Link between a robot's shoulder (J2) and elbow (J3), 300 a year. Datum: J2's axis on its reducer's output face; x towards J3, y away from the reducer, z right-handed.

J2 output: 135 mm across, six M14 on 90. J3 output at x 635, y -22: 100 mm across, six M10 on 66. Both reducers hold grease that is drained through this part. The turret reaches y -6 round J2, the elbow y -28 round J3.

Stop pads, 25 mm wide and reaching from y -2 to 38, meet the arm round J2 at 88° (a steel shoe at radius 113.5) and 305° (radius 124.5), from x towards z, with up to 39 kN. A stop block needs two M8, 16 apart, at radius 95, -31° round J3. Conduit clamps: M5 at x 280 and 340, z -42 and 14. Hoist rings: M10 at x 160 and 390, z 40. A 5 mm gauge pin, which sets each joint's zero, passes through the arm at radius 111.5, 90° round J2, and at radius 85.5, 88.5° round J3. A cap shuts each hub, with four M4 on 151 at J2 and on 111 at J3.

Every kilogram loads J2. Patterns are affordable, dies are not.

A stop blow sets the strength: 39 kN × 0.1245 m = 4.9 kN m. A closed box, 146 mm high and 51 mm deep at its slimmest, with 8 mm walls, has a section modulus of about 80 cm³. Even the whole blow there gives only about 60 MPa, which A356 carries. Low mass and a closed hollow shape make it a cored sand casting.

Each hub has a floor, 16 mm thick at J2 and 14 mm at J3, that is bolted to the output. A wide mouth on the far side lets in the screws, the tool and the core's supports. Both floors have two M8 grease ports and an O-ring groove.

Lugs on the J2 hub meet the stops. The one at 305° is 33 mm high and covers its whole pad; the other is 14 mm, since a shoe spreads its blow. Bosses under the hoist rings and clamps give their threads depth.

The model, in CadQuery:

```python
"""Upper arm. x and z are as in the brief; the brief's y 0, J2's output face, is at y 116 here."""

import math
import cadquery as cq

UPPER_ARM = 635
J3_RANGE = (-92, 78)
DRAFT = 1.2
STOCK = 2.5  # on cast faces that are machined
LEAD_IN = 0.5
EDGE_BREAK, BEVEL = 0.5, 1  # on cut edges that a hand meets: milled, or what facing leaves of a cast slope
PITCH = {4: 0.7, 5: 0.8, 8: 1.25, 10: 1.5}
TAP_DRILL = {4: 3.3, 5: 4.2, 8: 6.8, 10: 8.5}
CLEARANCE = {10: 11, 14: 15.5}
DRILL_POINT = 140
CORD, GROOVE_DEPTH, GROOVE_WIDTH = 2, 1.5, 2.7  # O-rings


def polar(radius, angle):
    return radius * math.cos(math.radians(angle)), radius * math.sin(math.radians(angle))


def ring_of(count, d, start=0):
    return [polar(d / 2, start + 360 * k / count) for k in range(count)]


def lean(height, angle=DRAFT):
    return abs(height) * math.tan(math.radians(angle))


def near(y, x=0, z=0):
    """Faces -y; its coordinates are x and z."""
    return cq.Plane((x, y, z), (1, 0, 0), (0, -1, 0))


def far(y, x=0, z=0):
    """Faces +y; its coordinates are x and -z."""
    return cq.Plane((x, y, z), (1, 0, 0), (0, 1, 0))


def rear(x, y=0, z=0):
    """Faces +x; its coordinates are y and z."""
    return cq.Plane((x, y, z), (0, 1, 0), (1, 0, 0))


def flipped(plane):
    return cq.Plane(plane.origin, plane.xDir, plane.zDir * -1)


def turned(plane, angle, radius=0):
    """The plane moved out by the radius at that angle, with its x pointing outwards."""
    x_dir = plane.toWorldCoords(polar(1, angle)) - plane.origin
    return cq.Plane(plane.toWorldCoords(polar(radius, angle)), x_dir, plane.zDir)


# Bought reducers: output diameter, and the count, thread and circle of the output's holes
RV40E = (135, (6, 14, 90))
RV20E = (100, (6, 10, 66))
FACE_RING = {2: 56, 3: 48}
PLUG_D, PLUG_SEAT = 8, 16  # copper washer, DIN 7603 A, on a spot face
OVERRUN, STOP_SPREAD = 3, 30  # degrees: from the end of the range of J2 or J3 to the pad; from the middle of the J3 stop to a lug that touches it
ZERO_PIN = 5  # J2 or J3 is at zero when one gauge pin enters both of its links
J2_ZERO_AT = (111.5, 180)
ARM_PARTING, ARM_WALL, ARM_CHAMFER, ARM_EDGE = 136, 8, 15, 6
ARM_ROWS = [(20, 101, 118, 191), (105, 92, 118, 182), (190, 82, 116, 171), (275, 76, 112, 163), (360, 73, 108, 159),
            (445, 72, 103, 158), (530, 73, 98, 159), (615, 75, 94, 161)]  # x, half width, inner and outer y
ARM_CORE_ENDS = (20, 88, 118, 188), (615, 64, 94, 160)  # the hollow narrows into the hubs


class Hub:
    def __init__(self, x, r, inner, outer, recess, floor, mouth, chamfer, lugs, lug):
        self.x, self.r = x, r
        self.inner, self.outer = inner, outer
        self.recess, self.floor = recess, floor
        self.mouth, self.chamfer = mouth, chamfer
        self.lugs = lugs  # the angle and the height of each
        self.lug = lug  # wide, long, corner radius


SHOULDER_HUB = Hub(0, 106, 112, 195, 116, 132, 136, 8, ((88, 14), (305, 33)), (38, 40, 2))
ELBOW_HUB = Hub(UPPER_ARM, 80, 90, 166, 94 + 2 - 2, 108, 96, 15, ((80, 11),), (42, 50, 4))
J3_ZERO_AT = (85.5, 88.5)
ARM_ZEROS = [(SHOULDER_HUB, polar(J2_ZERO_AT[0], J2_ZERO_AT[1] - 90)), (ELBOW_HUB, polar(*J3_ZERO_AT))]
ARM_EYES = [far(y, x, 40) for x, y in ((160, 180), (390, 163))]  # for the hoist rings
ARM_EYE_BOSS = (32, 31)  # across, deep
CAP_RIM, CAP_THICK = 15, 3
SUMP_D, SUMP_DEPTH, SUMP_BOSS = 44, 6, 4  # grease room behind each reducer, and the height of its plugs' seats over the floor
J3_LUG = 184
J3_STOP = J3_LUG - 90 + J3_RANGE[0] - OVERRUN - STOP_SPREAD  # the angle of a steel block on the arm, between the elbow's two lugs
BLOCK_R = 95
BLOCK_BAR = (20, 25)
BLOCK_SPOTS = [(0, -8), (0, 8)]
BLOCK_FACE = turned(near(ELBOW_HUB.inner, UPPER_ARM), J3_STOP, BLOCK_R)
CLAMP_X = (280, 340)
CLAMP_Y = 168
CLAMP_Z = -14
CLAMP_HOLES = 28
CLAMP_BOSS = 16
CLAMP_FACE = far(CLAMP_Y, 0, CLAMP_Z)
CLAMP_SPOTS = [(x, v) for x in CLAMP_X for v in (-CLAMP_HOLES, CLAMP_HOLES)]
CENTRE = ((0, 0),)


def polygon(points):
    """A wire through (u, v) or (u, v, corner radius)."""
    face = cq.Face.makeFromWires(cq.Wire.makePolygon([cq.Vector(p[0], p[1], 0) for p in points], close=True))
    for u, v, radius in (p for p in points if len(p) > 2):
        corner = min(face.Vertices(), key=lambda vertex: (vertex.Center() - cq.Vector(u, v, 0)).Length)
        face = face.fillet2D(radius, [corner])
    return face.outerWire()


def spin(plane, profile):
    """Revolves (radius, height) about the plane's z."""
    section = cq.Plane(plane.origin, plane.xDir, plane.yDir * -1)
    outline = polygon(profile).moved(section.location)
    return cq.Workplane(section).newObject([outline]).toPending().revolve(360, (0, 0, 0), (0, 1, 0))


def placed(shape, plane, spots):
    return cq.Workplane(plane).pushPoints(spots).eachpoint(lambda spot: shape.moved(spot), True)


def pad(plane, u0, u1, v0, v1, radius, steps):
    """A block with rounded corners and straight walls through (height, inset)."""
    outlines = []
    for height, inset in steps:
        a, b, c, d, r = u0 + inset, u1 - inset, v0 + inset, v1 - inset, radius - inset
        outline = polygon([(a, c, r), (b, c, r), (b, d, r), (a, d, r)])
        outlines.append(outline.moved(plane.location * cq.Location(cq.Vector(0, 0, height))))
    return cq.Workplane(obj=cq.Solid.makeLoft(outlines, True))


def pegs(plane, d, start, end, spots=CENTRE):
    return placed(cq.Solid.makeCylinder(d / 2, end - start, cq.Vector(0, 0, start)), plane, spots)


def cones(plane, d, height, angle, spots=CENTRE, start=0):
    """Bosses from the start, d across there, that narrow with the angle."""
    return placed(cq.Solid.makeCone(d / 2, d / 2 - lean(height, angle), height, cq.Vector(0, 0, start)), plane, spots)


def skim(face, d, spots=CENTRE):
    """Machines a round seat down to the face."""
    return pegs(face, d, 0, 3 * STOCK, spots)


def bore(mouth, d, depth):
    """A machined bore with its lead-in; the mouth's z points out of it."""
    return spin(mouth, [(0, -depth), (d / 2, -depth), (d / 2, -LEAD_IN), (d / 2 + LEAD_IN, 0), (0, 0)])


def tap(face, size, length, grip, spots=CENTRE):
    """Threaded holes for screws of that length. grip: from the face to the heads."""
    r, drill = size / 2, TAP_DRILL[size] / 2
    thread_depth = math.ceil(2 * (length - grip + 1.6 * PITCH[size])) / 2
    drill_depth = thread_depth + math.ceil(4 * PITCH[size]) / 2
    point = drill / math.tan(math.radians(DRILL_POINT / 2))
    hole = spin(cq.Plane.XY(), [(0, 0), (r, 0), (r, -thread_depth), (drill, -thread_depth), (drill, -drill_depth), (0, -drill_depth - point)])
    return placed(hole.val(), face, spots)


def ring_groove(face, ring):
    """For an O-ring of that bore, in a face."""
    a, b = (ring + CORD - GROOVE_WIDTH) / 2, (ring + CORD + GROOVE_WIDTH) / 2
    return spin(face, [(a, 0), (a, -GROOVE_DEPTH), (b, -GROOVE_DEPTH), (b, 0)])


def break_rims(part, face, spots=CENTRE):
    """Chamfers the outer edges of the flats round the spots."""
    rims = []
    for spot in spots:
        middle = face.toWorldCoords(spot).toTuple()
        rims += part.faces(cq.selectors.NearestToPointSelector(middle)).val().outerWire().Edges()
    return part.newObject(rims).chamfer(EDGE_BREAK)


def countersink(face, d, spots=CENTRE):
    """Breaks the mouths of holes that stay open."""
    return cones(face, d - 2, EDGE_BREAK + 2, -45, spots, -EDGE_BREAK - 1)


def arm_section(x, half, inner, outer, inset=0):
    half, inner, outer = half - inset, inner + inset, outer - inset
    cut, edge = min(ARM_CHAMFER, outer + inset - ARM_PARTING - 6) - 0.6 * inset, ARM_EDGE - inset / 2
    side = [(inner, half - lean(ARM_PARTING - inner, 2), edge), (ARM_PARTING, half), (outer - cut, half - lean(outer - cut - ARM_PARTING, 2), edge), (outer, half - cut, edge)]
    return polygon(side + [(y, -z, *r) for y, z, *r in reversed(side)]).moved(rear(x).location)


def upper_arm_outside():
    arm = cq.Workplane(obj=cq.Solid.makeLoft([arm_section(*row) for row in ARM_ROWS]))
    for hub in (SHOULDER_HUB, ELBOW_HUB):
        inner, outer, cut, rim = hub.inner - STOCK, hub.outer + STOCK, hub.chamfer, hub.r - lean(ARM_PARTING - hub.inner - BEVEL, 2)
        arm = arm.union(spin(far(0, hub.x), [(0, inner), (rim - STOCK - BEVEL, inner), (rim, hub.inner + BEVEL), (hub.r, ARM_PARTING),
                                             (hub.r - 1.5, outer - cut - STOCK, ARM_EDGE), (hub.r - cut - STOCK, outer), (0, outer)]))
        arm = arm.cut(cones(far(inner, hub.x), SUMP_D + 1, hub.recess + SUMP_DEPTH - inner, 5))
        top, (wide, long, corner) = ARM_PARTING - hub.inner - 2, hub.lug
        for angle, high in hub.lugs:  # the first on each hub takes the gauge pin; both at the shoulder meet the J2 stop
            arm = arm.union(pad(turned(near(ARM_PARTING, hub.x), angle), hub.r - 8, hub.r + high, -wide / 2, wide / 2, corner,
                                [(h, lean(h)) for h in (top - long, 0, top)]))
    root = ARM_PARTING - ELBOW_HUB.inner
    (_, low), (_, high) = BLOCK_SPOTS
    arm = arm.union(pad(BLOCK_FACE, -24, BLOCK_BAR[0] / 2 + 1 + BEVEL, low - 12, high + 12, 9,
                        [(-root, 0), (-BEVEL, lean(root)), (STOCK, lean(root) + STOCK + BEVEL)]))
    arm = arm.union(cones(CLAMP_FACE, CLAMP_BOSS, 12 + STOCK, 5, CLAMP_SPOTS, -12))
    for eye in ARM_EYES:
        arm = arm.union(cones(eye, ARM_EYE_BOSS[0], 12 + STOCK, 5, start=-12))
    return arm


def upper_arm_core():
    """The hollow of the box section and of both hubs."""
    rows = [ARM_CORE_ENDS[0], *ARM_ROWS[1:-1], ARM_CORE_ENDS[1]]
    core = cq.Workplane(obj=cq.Solid.makeLoft([arm_section(*row, ARM_WALL) for row in rows]))
    for hub in (SHOULDER_HUB, ELBOW_HUB):
        axis = far(0, hub.x)
        core = core.cut(pegs(axis, 2 * hub.r - 14, hub.inner - 1, hub.floor + STOCK))
        core = core.cut(pegs(axis, 2 * hub.r - 14, hub.outer - 12, hub.outer + 1))
        r, neck = hub.r - ARM_WALL - 2, hub.outer - 12
        core = core.union(spin(axis, [(0, hub.floor + STOCK), (r, hub.floor + STOCK, 5), (r, neck - 8, 4), (r - 8, neck, 4),
                                      (hub.mouth / 2, neck), (hub.mouth / 2, hub.outer + STOCK), (0, hub.outer + STOCK)]))
        core = core.cut(cones(far(hub.floor + STOCK, hub.x), SUMP_D - 1, SUMP_BOSS, 5))
    for eye in ARM_EYES:
        core = core.cut(cones(flipped(eye), ARM_EYE_BOSS[0], ARM_EYE_BOSS[1], 8))
    return core


arm = upper_arm_outside().cut(upper_arm_core())
for joint, hub, (out_d, (count, size, circle)) in ((2, SHOULDER_HUB, RV40E), (3, ELBOW_HUB, RV20E)):
    plug_face, plug_spots = far(hub.floor + SUMP_BOSS, hub.x), [(0, -11), (0, 11)]
    arm = (
        arm.cut(skim(near(hub.inner, hub.x), 2 * hub.r + 2))
        .cut(bore(near(hub.inner, hub.x), out_d, hub.recess - hub.inner))
        .cut(ring_groove(near(hub.recess, hub.x), FACE_RING[joint]))
        .cut(skim(far(hub.outer, hub.x), 2 * hub.r))
        .cut(spin(far(hub.floor, hub.x), [(SUMP_D / 2, 0), (hub.mouth / 2 - 3, 0), (hub.mouth / 2 - 3, STOCK + 1), (SUMP_D / 2, STOCK + 1)]))
        .cut(pegs(far(hub.recess, hub.x), CLEARANCE[size], 0, hub.floor - hub.recess + 2, ring_of(count, circle)))
        .cut(tap(far(hub.outer, hub.x), 4, 10, CAP_THICK, ring_of(4, hub.mouth + CAP_RIM, 45)))
        .cut(skim(plug_face, PLUG_SEAT, plug_spots))
        .cut(pegs(plug_face, PLUG_D, -(hub.floor + SUMP_BOSS - hub.recess - SUMP_DEPTH), 0, plug_spots))
    )
arm = arm.cut(skim(BLOCK_FACE, 54, BLOCK_SPOTS)).cut(tap(BLOCK_FACE, 8, 40, BLOCK_BAR[1], BLOCK_SPOTS))
arm = arm.cut(skim(CLAMP_FACE, 20, CLAMP_SPOTS)).cut(tap(CLAMP_FACE, 5, 12, 5, CLAMP_SPOTS))
for eye in ARM_EYES:
    arm = arm.cut(skim(eye, ARM_EYE_BOSS[0])).cut(tap(eye, 10, 20, 0))
arm = break_rims(arm, CLAMP_FACE, CLAMP_SPOTS)
for eye in ARM_EYES:
    arm = break_rims(arm, eye).cut(countersink(eye, 10))
for hub, (u, v) in ARM_ZEROS:  # the gauge pin passes right through
    mouth, depth = near(hub.inner + 2, hub.x), hub.lug[1]
    arm = (
        arm.cut(pegs(mouth, ZERO_PIN, -depth - 1, 1, [(u, v)]))
        .cut(countersink(mouth, ZERO_PIN, [(u, v)]))
        .cut(countersink(far(hub.inner + 2 + depth, hub.x), ZERO_PIN, [(u, -v)]))
    )

result = arm
```
